At the tip of a manipulator's forearm an upright swivel carries the tool. Its brake caliper needs a support reaching forward from the tip. Datum: the swivel's axis.

1. The forearm ends in a steel block 100 mm wide, reaching 95 mm behind and 55 mm ahead of the axis. The support may be welded to its underside.
2. An 80 mm bearing and seal go into the block from below, after welding.
3. The caliper hangs on two posts with M10 threads, 176 mm ahead of the axis and 48 mm apart.
4. The brake disc's middle is 37 mm under the block. The caliper's top rises to 26.5 mm above that middle.
5. Braking drags the caliper sideways with 1,440 N, at the disc's level and at the pads' centre, 126 mm ahead of the axis. A 64 mm wide stop block, welded underneath 86 mm ahead of the axis, takes 1.1 kN sideways.
6. 60 a year.

There is 10.5 mm between the block and the caliper's highest place, so the support has to be a thin flat plate. At 8 mm it leaves 2.5 mm clear.

It is laser-cut from S235, as wide as the block, and overhangs it by 121 mm to the posts. Across that width the sideways drag, which acts at the pads 71 mm ahead of the block, is harmless: 1,440 × 71 / 13,300 mm³ = 7.7 MPa. The disc lies 33 mm under the plate's middle, so the drag also twists it, with about 22 MPa of shear.

An 84 mm hole lets the bearing and seal pass after welding. At the back the plate stops 10 mm short of the block's end, which leaves a ledge for the seam. Two 11 mm holes take the posts' screws. The plate ends 14 mm beyond them, with its front corners cut off by 12 mm.

The part in build123d (millimetres):

```python
"""Brake tongue."""

from build123d import *

CLEAR = {5: 5.5, 6: 6.6, 8: 9, 10: 11, 12: 13.5, 16: 18}
PAD_INSET = 16
SWIVEL_DISC = 284
GUIDES = [(50, -24), (50, 24)]
TIP_BACK = 95
TIP_W = 100
TONGUE_T, TONGUE_LONG = 8, 190
SWIVEL_PAD_R = SWIVEL_DISC / 2 - PAD_INSET


def holes(places, d, plane=Plane.XY):
    """Holes right through; a tapped one has its thread's diameter."""
    with Locations(plane), Locations(*places):
        Cylinder(d / 2, 2000, mode=Mode.SUBTRACT)


with BuildPart() as tongue:
    with BuildSketch() as outline:
        with Locations((-TIP_BACK + 10, 0)):
            Rectangle(TIP_BACK - 10 + TONGUE_LONG, TIP_W, align=(Align.MIN, Align.CENTER))
        chamfer(outline.vertices().group_by(Axis.X)[-1], 12)
    extrude(amount=TONGUE_T)
    holes([(0, 0)], 84)
    holes([(SWIVEL_PAD_R + x, y) for x, y in GUIDES], CLEAR[10])

result = tongue.part
```
